Three boxed electrical units have to be carried inside a rolling cart that bumps over door sills: 199 × 105 mm with M4 threads at 150 × 50, 97 × 159 mm with threads at 66 × 78, and 150 × 50 mm with two threads 110 apart, together 1.9 kg, all threads in their undersides. The carrier rests on two 30 mm wide cross tubes with M4 threads at ±193.5 mm lengthwise and ±75 mm across from its centre, in a welded frame, whose threads are cut after welding, from one jig; it slides in from one end through a space 206 mm wide, and has 417 mm of length. Allow for shocks of 10 g; 200 are needed a year.

This is a shelf for light boxes, so it is 2 mm galvanised sheet, laser cut and bent twice. It needs no paint.

It measures 414 × 196 mm, which leaves 5 mm each side for sliding in. The long edges turn up 16 mm. Those lips make it about 30 times stiffer than a flat sheet. At 10 g the boxes and the tray's own 1.5 kg make 334 N, and 334 × 387 / 8 = 16,200 Nmm gives about 54 MPa.

The largest box and the narrow one lie side by side at one end, 13.5 mm apart, and the third stands across the other end. Ten 4.5 mm holes take their screws from below, all clear of the cross tubes.

At the corners are slots of 9 × 4.5 mm. They let each screw sit up to 2.5 mm off its place lengthwise, which takes up the error of frame and tray. The tray itself can shift only 1.5 mm either way, as it has 417 mm of length. Across, the slots leave 0.25 mm either way, which is enough for threads cut from one jig.

The model, in CadQuery:

```python
"""Power tray."""

import cadquery as cq

CLEAR = {2: 2.2, 2.5: 2.9, 3: 3.4, 4: 4.5, 5: 5.5, 6: 6.6, 8: 9}
TRAY, TRAY_T, TRAY_LIP, TRAY_SCREWS = (414, 196), 2, 16, (387, 150)
TRAY_SLOT = 9
# middle and screw spacing of each unit
UNITS = {"Drive supply": (-65, -25, (150, 50)), "Logic supply": (112, 0, (66, 78)), "Release battery": (-85, 66, (110, 0))}


def grid(x, y):
    return sorted({(i * x / 2, j * y / 2) for i in (-1, 1) for j in (-1, 1)})


def unit_spots(name):
    x, y, screws = UNITS[name]
    return [(x + i, y + j) for i, j in grid(*screws)]


def make_tray():
    inside = (
        cq.Workplane("XY", origin=(0, 0, TRAY_T))
        .box(TRAY[0], TRAY[1] - 2 * TRAY_T, TRAY_LIP - TRAY_T, centered=(True, True, False))
        .edges("|X and <Z")
        .fillet(TRAY_T)
    )
    tray = (
        cq.Workplane("XY")
        .box(TRAY[0], TRAY[1], TRAY_LIP, centered=(True, True, False))
        .edges("|X and <Z")
        .fillet(2 * TRAY_T)
        .cut(inside)
    )
    holes = (
        cq.Workplane("XY")
        .pushPoints([p for name in UNITS for p in unit_spots(name)])
        .circle(CLEAR[4] / 2)
        .extrude(TRAY_T)
    )
    slots = (
        cq.Workplane("XY")
        .pushPoints(grid(*TRAY_SCREWS))
        .slot2D(TRAY_SLOT, CLEAR[4])
        .extrude(TRAY_T)
    )
    return tray.cut(holes).cut(slots)


result = make_tray()
```
